A sprung arm carries each driven floor wheel of a greenhouse robot, and this piece holds the arm's pivot under a cross member of 38.1 mm square steel tube. The pivot is an M10 bolt at right angles to travel, 39.5 mm below the tube's underside, through a steel sleeve 54.6 mm long that must be clamped endwise while the arm, whose eye has a 22 mm radius, swings 6 degrees down and 5 degrees up around it. The arm is 9.5 mm thick, and when it is level its upper edge rises from the eye toward the wheel at 19 degrees. Design for 600 N along the direction of travel, 600 N vertically, 300 N sideways, a twist of 52 N·m about the direction of travel and one of 66 N·m about the vertical (the wheel takes the 300 N 150 mm ahead of the pivot, and its drive of 600 N 35 mm beside the arm), in damp air, at 100 pieces a year.

Two cheeks joined by a back do the job in one piece, so I laser-cut and bend a U from 4.76 mm mild steel and weld its back to the tube.

- **Width:** 54.9 mm inside, 0.3 more than the sleeve. The bolt draws the cheeks onto the sleeve with little bending.
- **Length along travel:** 44 mm, which leaves a ledge of about 3 mm on each side of the tube for the weld.
- **Depth:** the back's inner face is 34.8 mm from the pivot, so the 22 mm eye clears it by 12.8 mm. The arm's rising edge comes much closer: at 5 degrees up it would pass a straight edge of the back, 22 mm toward the wheel, by only 0.7 mm, which paint and the bends' tolerance can use up. So the back has a notch 16 mm wide and 6 mm deep in the middle of its front and rear edges, left unwelded; the arm clears by 3.1 mm, whichever way round the part is welded. The cheeks run 18 mm past the pivot, with 8 mm chamfers.
- **Strength:** the twist about the vertical governs: 66 N·m / 59.7 mm = 1106 N along travel on each cheek, to which the drive adds 300 N. At 37.1 mm from the back this rocks a cheek with 52 N·m, which puts 162 N/mm on the ends of its 44 mm foot and, 7.9 mm off the flat back, bends the corner there at 338 MPa, past the steel's yield of 235 MPa. The twist about the direction of travel, 52 N·m / 59.7 mm = 871 N on each cheek, adds 41 MPa. Welds along the tube's sides alone are therefore too little: the weld also runs across both ends of the back, round the tube's corners into the side welds, and fills the groove under each bend to 6 mm out from the flat. That leaves a lever of 1.9 mm, but the tube holds the foot there over only 38.1 mm, so the rocking puts 216 N/mm on the weld's ends. With the vertical and sideways loads as well the corner sees 107 + 11 + 4 + 39 = 161 MPa.

The 10.2 mm eyes are drilled in line after welding, because weld heat would pull earlier holes out of line.

CAD program (FreeCAD, mm):

```python
"""Pivot clevis, drawn upside down: z = 0 is the face welded to the tube, the cheeks point to +z, and y runs along travel.
The weld also fills the groove under each bend, to 6 out from the flat; the notches stay unwelded."""

import math
import FreeCAD as App
import Part
from FreeCAD import Vector

strip, strip_r = 4.76, 5.5  # loaded brackets
plate = 9.53  # pads and arms
pad_z = 120
frame_under = pad_z + plate
pivot_z = 90
boss_l = 50
bush_lip = 2
pivot_hole = 10.2
sleeve_l = boss_l + 2 * bush_lip + 0.6  # the bolt clamps the cheeks to it, and the arm keeps its end play
clevis_w, clevis_l = sleeve_l + 0.3 + 2 * strip, 44
arm_notch_w, arm_notch_d = 16, 6  # the raised arm passes the back's edge here


def channel(w, h, t, r):
    """The section of a U, w by h outside, its back on the x axis."""
    bend = r + t  # height of the bends' centres
    cx = w / 2 - bend

    def line(x1, z1, x2, z2):
        return Part.makeLine(Vector(x1, 0, z1), Vector(x2, 0, z2))

    def arc(side, radius, down):
        """A bend's skin on one side, drawn down to the back or up from it."""
        d = radius * math.sqrt(0.5)
        points = [
            Vector(side * (cx + radius), 0, bend),
            Vector(side * (cx + d), 0, bend - d),
            Vector(side * cx, 0, bend - radius),
        ]
        if not down:
            points.reverse()
        return Part.Arc(*points).toShape()

    return Part.Face(Part.Wire([
        line(-w / 2, h, -w / 2, bend),
        arc(-1, bend, True),
        line(-cx, 0, cx, 0),
        arc(1, bend, False),
        line(w / 2, bend, w / 2, h),
        line(w / 2, h, w / 2 - t, h),
        line(w / 2 - t, h, w / 2 - t, bend),
        arc(1, r, True),
        line(cx, t, -cx, t),
        arc(-1, r, False),
        line(-w / 2 + t, bend, -w / 2 + t, h),
        line(-w / 2 + t, h, -w / 2, h),
    ]))


drop = frame_under - pivot_z
clevis_h = drop + 18
section = channel(clevis_w, clevis_h, strip, strip_r)
piece = section.translated(Vector(0, -clevis_l / 2, 0)).extrude(Vector(0, clevis_l, 0))

corners = [
    e for e in piece.Edges
    if abs(e.CenterOfMass.z - clevis_h) < 0.01 and abs(abs(e.CenterOfMass.y) - clevis_l / 2) < 0.01
]
piece = piece.makeChamfer(8, corners)

for y in (-clevis_l / 2, clevis_l / 2):  # at both edges, so that the part fits either way round
    piece = piece.cut(Part.makeBox(
        arm_notch_w, 2 * arm_notch_d, 3 * strip,
        Vector(-arm_notch_w / 2, y - arm_notch_d, -1.5 * strip),
    ))

piece = piece.cut(Part.makeCylinder(pivot_hole / 2, clevis_w + 2, Vector(-clevis_w / 2 - 1, 0, drop), Vector(1, 0, 0)))

result = piece
Part.show(result)
```
